The vehicle steers by magnetic tape on the floor. At each end a sensor has to hang over it, and at the front a second one for markers. One bracket should do for both ends.

Measure from the vehicle's centreline and the underside of its steel floor plate, 103.65 mm above the ground.
- Tape sensor: 165 x 25 x 25 mm, centred, its bottom 30 mm above the ground. M4 threads at mid-height of its back, 65 mm to each side.
- Marker sensor: 32 mm wide, same height, centred 104 mm to the right as seen from the front, M4 threads 9 mm to each side of that.
- Their cables drop through a hole in the floor plate, 14 mm in front of the sensors' backs.
- Castor wheels sweep to 133 mm from the centreline.
- For the bracket the floor plate has two M5 threads at each end, 55 mm to each side of the centreline and 19 mm behind the sensors' backs.

The field they read is weak. 60 a year.

Steel this close would bend the tape's field, so the bracket is aluminium: 1.9 mm 5052, laser-cut, folded once and anodised.

It is a plain angle. The upright face hangs 71.65 mm down and ends 2 mm above the sensors' undersides, so a bump in the floor meets the sensor's body and not a sheet edge. The 30 mm foot turns back, away from the cable hole, and is screwed to the floor plate through two 5.5 mm holes.

Along the vehicle's width it reaches from 85 mm on the left to 122 mm on the right. That backs both sensors fully and stays 11 mm clear of the castors' sweep. Four 4.5 mm holes, 61 mm down, take the sensors' screws. At the other end of the vehicle the marker's two holes stay empty, which costs less than keeping a second part.

The model, in FreeCAD:

```python
"""Sensor bracket."""

import math
import FreeCAD as App
import Part
from FreeCAD import Vector

PANEL_T = 1.9
BASE_T = 6.35
CLEAR = {3: 3.4, 4: 4.5, 5: 5.5, 6: 6.6, 8: 9}  # clearance holes by thread
FRAME_Z0 = 110
BASE_Z = FRAME_Z0 - BASE_T
FLOOR_GAP = 30
FLOOR_H = 25
MARKER_X = 104
FLOOR_BOLTS, TAPE_SCREWS_X, MARKER_SCREWS_X = [(-55, 19), (55, 19)], (-65, 65), (-9, 9)
X, Y, Z = Vector(1, 0, 0), Vector(0, 1, 0), Vector(0, 0, 1)


def fold(start, end, width, bottom, t, r):
    """Folded sheet that runs along x, with its outer skin on y = 0 and z = 0."""
    c = r + t  # the bend's centre is this far inside both skins

    def p(y, z):
        return Vector(start, y, z)

    def bend(radius):
        d = radius * math.sqrt(0.5)
        return Part.Arc(p(c, radius - c), p(c - d, d - c), p(c - radius, -c)).toShape()

    section = Part.Wire([
        Part.makeLine(p(width, 0), p(c, 0)),
        bend(r + t),
        Part.makeLine(p(0, -c), p(0, bottom)),
        Part.makeLine(p(0, bottom), p(t, bottom)),
        Part.makeLine(p(t, bottom), p(t, -c)),
        bend(r),
        Part.makeLine(p(c, -t), p(width, -t)),
        Part.makeLine(p(width, -t), p(width, 0)),
    ])
    return Part.Face(section).extrude(X * (end - start))


def holes(points, way, d, depth):
    return [Part.makeCylinder(d / 2, depth, point, way) for point in points]


FLOOR_Z = FLOOR_GAP + FLOOR_H / 2
FLOOR_SCREWS_X = [*TAPE_SCREWS_X, *(MARKER_X + x for x in MARKER_SCREWS_X)]

part = fold(-85, MARKER_X + 18, 30, FLOOR_GAP + 2 - BASE_Z, PANEL_T, PANEL_T)
part = part.cut(holes([Vector(x, y, 0) for x, y in FLOOR_BOLTS], Z * -1, CLEAR[5], 3))
part = part.cut(holes([Vector(x, 0, FLOOR_Z - BASE_Z) for x in FLOOR_SCREWS_X], Y, CLEAR[4], 3))

result = part
Part.show(result)
```
